Design the carrier for a printer's electrics, behind its rear wall. Datum: centre of the carrier's back, u right and v up as seen from behind.

- Wall: M3 standoffs at (±148, ±80), which hold the carrier's back 4 mm off the wall. Screw heads may lie in this gap.
- Room: 370 wide, 260 high and, from the carrier's back, 45 mm deep, including a flat cover on 40 mm pillars.
- Power supply: 215 × 115 × 30 mm, M4 on 150 × 50.
- Controller: 156 × 68 mm, six M3 on 73 × 59 pitch. Computer: M2.5 on 58 × 49. Relay: two M4, 47.5 apart.
- At the left side: mains inlet, opening 47.5 × 27.5, screws 62 apart; network socket, opening 15 × 13, screws 28 apart.
- Leads leave at all four sides, through 12 mm grommets or M12 glands. Most already have plugs on. The print head's harness rises to a mast at u = -76, and the Z motors' leads go down through the printer's base at u = -90.
- Metal parts must be earthed at one point.
- Load: about 2 kg, cover included. Bay air is fan-cooled.
- 200 a year.

An earthed enclosure that also carries the boards suggests folded sheet steel. I use DC01, 1.5 mm thick, laser cut and zinc plated. The shape is an open box, 320 × 202 mm with 41 mm sides, leaving room for the cover.

All four sides fold the same way. They stop short of each other at the corners, so no seam needs welding.

The supply sits low and the controller and computer above it, with the relay beside the supply. Boards stand on pressed-in standoffs. Relay and earth use pressed-in M4 studs, so their nuts go on from the open side.

Inlet and network openings share the left side. Six of the seven lead openings have a 7 mm slit to the edge. Leads are laid in with their plugs on, and the cover then closes the slits. The earth lead to the frame has a plain 12 mm hole. All lead openings lie 27 mm above the tray's back.

The model, in FreeCAD:

```python
"""Tray."""

import math

import FreeCAD as App
import Part
from FreeCAD import Vector

SIDES = (-1, 1)
CLEAR = {2: 2.4, 2.5: 2.9, 3: 3.4, 4: 4.5, 5: 5.5}  # ISO 273 medium
MAST_AT = (76, 192)  # the harness's mast, in the printer's x and y; x runs against u
BASE_WAY = (90, 185)  # the Z leads' hole in the base, likewise
BEND_R = 1.5
TRAY_W, TRAY_H, TRAY_DEPTH, TRAY_T = 320, 202, 41, 1.5
TRAY_SCREWS = [(a * 148, b * 80) for a in SIDES for b in SIDES]
PILLARS = [(a * 148, b * 89) for a in SIDES for b in SIDES]
SUPPLY_AT = (32, -37)
SUPPLY_SCREWS = [(a * 75, b * 25) for a in SIDES for b in SIDES]
RELAY_AT, RELAY_HOLES = (-120, -55), 47.5
INLET_V, INLET_CUT, INLET_HOLES, INLET_W = 8, (47.5, 27.5), 62, 22
EARTH_AT = (-98, 8)
NETWORK_AT = (63, 24)
NETWORK_CUT = (15, 13)
NETWORK_HOLES = 28
WAY_D, GLAND_HOLE, WAY_SLIT = 12, 12.5, 7  # M12 glands; the leads are laid in through slits with their plugs on, and the cover shuts these
BOARD_AT = (58, 61)
BOARD_HOLES = [(u, v) for u in (-73, 0, 73) for v in (-29.5, 29.5)]
COMPUTER_AT, COMPUTER_HOLES = (-70, 64), [(u, v) for u in (-19, 39) for v in (-24.5, 24.5)]
TOP_WAYS, FOOT_WAY, SIDE_WAY, SENSOR_WAY, EARTH_WAY, WAY_W = (130, -MAST_AT[0], -130), -BASE_WAY[0], 27, 55, -66, 27  # u, u, v, v, v, and all their heights over the tray's back


def block(x, y, z):
    """A box between three pairs of coordinates."""
    return Part.makeBox(abs(x[1] - x[0]), abs(y[1] - y[0]), abs(z[1] - z[0]), Vector(min(x), min(y), min(z)))


def both(half):
    return (-half, half)


def shifted(points, by):
    return [(u + by[0], v + by[1]) for u, v in points]


def flange(edge, at, span, leg, t, bores=()):
    """A flange, bend and leg, folded up on the edge "+x", "-x", "+y" or "-y" of a web that lies on z = 0. at: its outer face;
    span: where it runs along the edge; leg: its outside length; bores: (along, height from the web's outer face, diameter or size)."""
    out, bend = int(edge[0] + "1"), BEND_R + t
    ordered = lambda across_edge, along: (across_edge, along) if edge[1] == "x" else (along, across_edge)
    point = lambda across_edge, z: Vector(*ordered(across_edge, span[0]), z)
    on_bend = lambda r: point(at - out * (bend - r * math.sqrt(0.5)), bend - r * math.sqrt(0.5))

    outer = [point(at - out * bend, 0), point(at, bend), point(at, leg)]
    inner = [point(at - out * t, leg), point(at - out * t, bend), point(at - out * bend, t)]
    profile = Part.Wire([
        Part.Arc(outer[0], on_bend(bend), outer[1]).toShape(),
        Part.LineSegment(outer[1], outer[2]).toShape(),
        Part.LineSegment(outer[2], inner[0]).toShape(),
        Part.LineSegment(inner[0], inner[1]).toShape(),
        Part.Arc(inner[1], on_bend(BEND_R), inner[2]).toShape(),
        Part.LineSegment(inner[2], outer[0]).toShape(),
    ])
    fold = Part.Face(profile).extrude(Vector(*ordered(0, span[1] - span[0]), 0))

    skin = (at, at - out * t)
    for along, z, size in bores:
        if isinstance(size, tuple):
            bore = block(*ordered(skin, (along - size[0] / 2, along + size[0] / 2)), (z - size[1] / 2, z + size[1] / 2))
        else:
            bore = Part.makeCylinder(size / 2, t, Vector(*ordered(min(skin), along), z), Vector(*ordered(1, 0), 0))
        fold = fold.cut(bore)
    return fold


TRAY_BEND = BEND_R + TRAY_T
STANDOFF_D, STUD_D = 4.2, 4  # self-clinching
BOARD_STANDOFFS, COMPUTER_STANDOFFS = shifted(BOARD_HOLES, BOARD_AT), shifted(COMPUTER_HOLES, COMPUTER_AT)
RELAY_SCREWS = [(RELAY_AT[0], RELAY_AT[1] + s * RELAY_HOLES / 2) for s in SIDES]
INLET_SCREWS = [INLET_V + s * INLET_HOLES / 2 for s in SIDES]
TRAY_ALONG, TRAY_UP = both(TRAY_W / 2 - TRAY_BEND - 0.5), both(TRAY_H / 2 - TRAY_BEND - 0.5)
NETWORK_SCREWS = [(NETWORK_AT[0] + s * NETWORK_HOLES / 2, NETWORK_AT[1]) for s in SIDES]


def keyholes(*ways):
    """Cable ways (along, diameter) in a flange of the tray, each with a slit to its edge."""
    return [bore for along, d in ways for bore in ((along, WAY_W, d), (along, (WAY_W + TRAY_DEPTH) / 2, (WAY_SLIT, TRAY_DEPTH - WAY_W)))]


TRAY_FLANGES = [flange("+x", TRAY_W / 2, TRAY_UP, TRAY_DEPTH, TRAY_T, keyholes((SIDE_WAY, GLAND_HOLE), (SENSOR_WAY, WAY_D))),
                flange("-x", -TRAY_W / 2, TRAY_UP, TRAY_DEPTH, TRAY_T, [(INLET_V, INLET_W, INLET_CUT), (*NETWORK_AT, NETWORK_CUT), (EARTH_WAY, WAY_W, WAY_D)]
                       + [(*at, CLEAR[3]) for at in [(v, INLET_W) for v in INLET_SCREWS] + NETWORK_SCREWS]),
                flange("+y", TRAY_H / 2, TRAY_ALONG, TRAY_DEPTH, TRAY_T, keyholes(*zip(TOP_WAYS, (WAY_D, GLAND_HOLE, WAY_D)))),
                flange("-y", -TRAY_H / 2, TRAY_ALONG, TRAY_DEPTH, TRAY_T, keyholes((FOOT_WAY, WAY_D)))]


def tray_web():
    web = block(both(TRAY_W / 2 - TRAY_BEND), both(TRAY_H / 2 - TRAY_BEND), (0, TRAY_T))
    holes = []
    for points, d in ((TRAY_SCREWS + PILLARS, CLEAR[3]), (shifted(SUPPLY_SCREWS, SUPPLY_AT), CLEAR[4]), (RELAY_SCREWS + [EARTH_AT], STUD_D),
                      (BOARD_STANDOFFS + COMPUTER_STANDOFFS, STANDOFF_D)):
        holes += [Part.makeCylinder(d / 2, TRAY_T, Vector(u, v, 0)) for u, v in points]
    return web.cut(holes)


result = tray_web().multiFuse(TRAY_FLANGES).removeSplitter()
Part.show(result)
```
